On the roof of our washer a square stand carries the steam exhaust. Four equal rails form its top frame, and I'd like you to design that rail.

The frame measures 465 × 465 mm outside, with its upper face 2147 mm above the floor. A round steel plate, 666 mm across and 3 mm thick, is welded on top, and the blower hangs from that plate inside the frame. Together they weigh about 35 kg, an estimate still to be checked on the scales. On one side the blower's casing comes within 42 mm of the frame's outer face. At each corner a leg of 40 × 40 × 4 mm angle comes up from below, flush with the outside; I will cut the legs to length to suit you.

The blower runs at 3450 rpm. The stand is in the open workshop, in warm, damp air. That makes 600 rails a year.

The rail needs a flat face for the plate above and enough depth to span between the legs. Angle of 40 × 40 × 4 mm offers both: one leg lies flat under the plate, the other hangs down flush with the outside. It also matches the corner legs, so their ends meet metal of the same width and thickness.

The flat leg reaches 40 mm inward, which still passes the blower's casing by 2 mm. A 50 mm angle would foul it.

Strength is ample. Even if all 35 kg hung from the middle of one rail, the stress would be 343 × 465 / 4 / 1550 = 26 MPa.

Both ends are mitred at 45°, so the rail is 465 mm long outside and 385 mm inside. Four identical pieces then close into a square with full corners, and no left- or right-hand versions are needed.

Stock angle in S235 takes two saw cuts and no tooling. The rail is coated after the stand is welded.

CAD program (OpenSCAD, mm):

```openscad
// Top rail.

$fn = 96;

stand = 465;
stand_angle = [40, 4];  // leg, wall
eps = 0.01;

// An angle along x, mitred at both ends, with its flat leg toward +y.
// It is drawn upside down: the face on z = 0 goes up against the plate.
module stand_rail(height) {
    leg = stand_angle[0];
    wall = stand_angle[1];
    difference() {
        linear_extrude(height)
            polygon([
                [-stand / 2, 0],
                [stand / 2, 0],
                [stand / 2 - leg, leg],
                [leg - stand / 2, leg]
            ]);
        translate([-stand / 2, wall, wall])
            cube([stand, leg - wall + eps, height - wall + eps]);
    }
}

stand_rail(stand_angle[0]);
```
